The rear of a drone's plastic top shell rests on two supports, one on each side, of which the right one stands close to a hot exhaust. Each stands on a 2.5 mm deck with an M4 clearance hole, and the shell's underside lies 60 mm above that deck. On top comes an M4 shoulder screw with a thread of 5 mm and a 5 mm shoulder, which has to stop on metal. A hand that leans on the shell may push the top sideways with 20 N. The shell comes off often, for service. We need 120 supports a year.

Exhaust heat and a thread that is used often both speak for metal. I turn the post from 8 mm bright bar in 6061, cut to the 60 mm that the shell's height asks for.

Both ends have the same M4 thread, 10 mm deep in a 13 mm hole, so the post cannot be fitted upside down. One screw holds it from under the deck, and the shell's screw enters from above. Its 5 mm shoulder stops on the flat end, which is still 7 mm across after the 0.5 mm chamfer.

A push of 20 N at the top makes 1.2 N m at the foot. There the tapped section has a modulus of 47 mm³, which gives about 25 MPa, far below what the alloy stands.

CAD program (OpenSCAD, mm):

```openscad
// Shell post.

$fn = 96;

LEAD_IN = 0.5;
SPACER_D = 8;
SHELL_POST_H = 60;
POST_THREAD = 10;
POST_DRILL = 13;
eps = 0.01;

// A blind tapped hole, down from the origin.
module tapped(d, depth, drill, pitch) {
    translate([0, 0, -depth])
        cylinder(d = d, h = depth + eps);
    translate([0, 0, -drill])
        cylinder(d = d - pitch, h = drill + eps);
}

// A round bar with both ends chamfered.
module chamfered_bar(d, h, c) {
    r = d / 2;
    rotate_extrude()
        polygon([
            [0, 0], [r - c, 0], [r, c],
            [r, h - c], [r - c, h], [0, h]
        ]);
}

length = SHELL_POST_H;

module post() {
    difference() {
        chamfered_bar(SPACER_D, length, LEAD_IN);
        translate([0, 0, length])
            tapped(4, POST_THREAD, POST_DRILL, 0.7);
        rotate([180, 0, 0])
            tapped(4, POST_THREAD, POST_DRILL, 0.7);
    }
}

post();
```
